- Insulates the copper of a 400 V motor winding from the iron of one stator slot.
- The slot runs from radius 22.2 mm, where it is 4.2 mm wide, to 31.5 mm, where it is 7.5 mm wide. Its outer corners have a radius of 0.8 mm.
- The teeth have straight flanks, and tips that leave a mouth 2 mm wide towards the bore.
- The stack is 76 mm long.
- Wire is drawn in through the mouth. A separate cap, drawn in with it, closes the slot, inside the liner's walls.
- At least 2.5 mm of surface path from wire to iron at the stack's ends.
- Later soaked in resin. Thermistors switch the motor off at 145 °C.
- 90,000 a year; low cost matters.

A strip cut from the roll on a steel-rule die and creased hot makes this part with hardly any tooling. The sheet is a laminate of PET film between two aramid papers, 0.25 mm thick in all, which takes a sharp crease and leaves most of the slot to the copper.

The strip forms a U against the slot's bottom and both flanks. Its edges stop about 0.3 mm short of the tooth tips, so the mouth stays open for the wire and the tips keep the liner from sliding inward. The cap then laps the walls from inside.

It is 82 mm long, so 3 mm stand out at each end of the stack as surface path.

Heat decides the material. PET is usually rated for about 130 °C for good, and the motor trips only at 145 °C. So a liner of plain PET would be 15 °C short. The laminate is rated for 155 °C, 10 °C above the trip; it costs more, but creases to the same shape. The cap lies against the same copper, so I ask its designer for the same laminate, also 0.25 mm thick. Long running close to the trip must still be tested.

The model, in CadQuery:

```python
"""Slot liner. A creased strip that lines the slot up to the tips of the teeth."""

import math
import cadquery as cq

SHEET_T = 0.5
SHEETS = 152
STACK_L = SHEET_T * SHEETS
STATOR_BORE = 42
SLOTS = 18
TOOTH_W = 3.6
TOOTH_H = 10.5
TIP_H = 1.2
SLOT_R = 0.8
SLOT_PITCH = 360 / SLOTS
SLOT_IN, SLOT_OUT = STATOR_BORE / 2 + TIP_H, STATOR_BORE / 2 + TOOTH_H
LINER_T, LINER_L, LINER_EDGE = 0.25, STACK_L + 6, SLOT_IN + 0.3  # the thickness is the whole laminate's: aramid paper, PET film, aramid paper


def polar(r, angle):
    return r * math.cos(math.radians(angle)), r * math.sin(math.radians(angle))


def lean(length, angle):
    return length * math.tan(math.radians(angle))


def below(point):
    """The mirror image of a point below the x axis."""
    return point[0], -point[1]


def slot_half(x, inset=0):
    """Half the width of a slot at x: the teeth have parallel sides."""
    return lean(x, SLOT_PITCH / 2) - (TOOTH_W / 2 + inset) / math.cos(math.radians(SLOT_PITCH / 2))


def on_flank(reach, inset):
    """The point that lies inset from a slot's flank, reach along the tooth."""
    (x, y), (u, v) = polar(reach, SLOT_PITCH / 2), polar(TOOTH_W / 2 + inset, SLOT_PITCH / 2 - 90)
    return x + u, y + v


def slot_bottom(inset):
    """Start, middle and end of the rounded corner, from the slot's bottom to its flank."""
    x, y = SLOT_OUT - SLOT_R, slot_half(SLOT_OUT - SLOT_R, SLOT_R)
    turn = 90 + SLOT_PITCH / 2
    arc = [polar(SLOT_R - inset, angle) for angle in (0, turn / 2, turn)]
    return [(x + u, y + v) for u, v in arc]


outer, inner = slot_bottom(0), slot_bottom(LINER_T)
edge_outer, edge_inner = on_flank(LINER_EDGE, 0), on_flank(LINER_EDGE, LINER_T)

liner = (
    cq.Workplane("XY")
    .workplane(offset=-LINER_L / 2)
    .moveTo(*outer[0])
    .threePointArc(outer[1], outer[2])
    .lineTo(*edge_outer)
    .lineTo(*edge_inner)
    .lineTo(*inner[2])
    .threePointArc(inner[1], inner[0])
    .lineTo(*below(inner[0]))
    .threePointArc(below(inner[1]), below(inner[2]))
    .lineTo(*below(edge_inner))
    .lineTo(*below(edge_outer))
    .lineTo(*below(outer[2]))
    .threePointArc(below(outer[1]), below(outer[0]))
    .close()
    .extrude(LINER_L)
)

result = liner
```
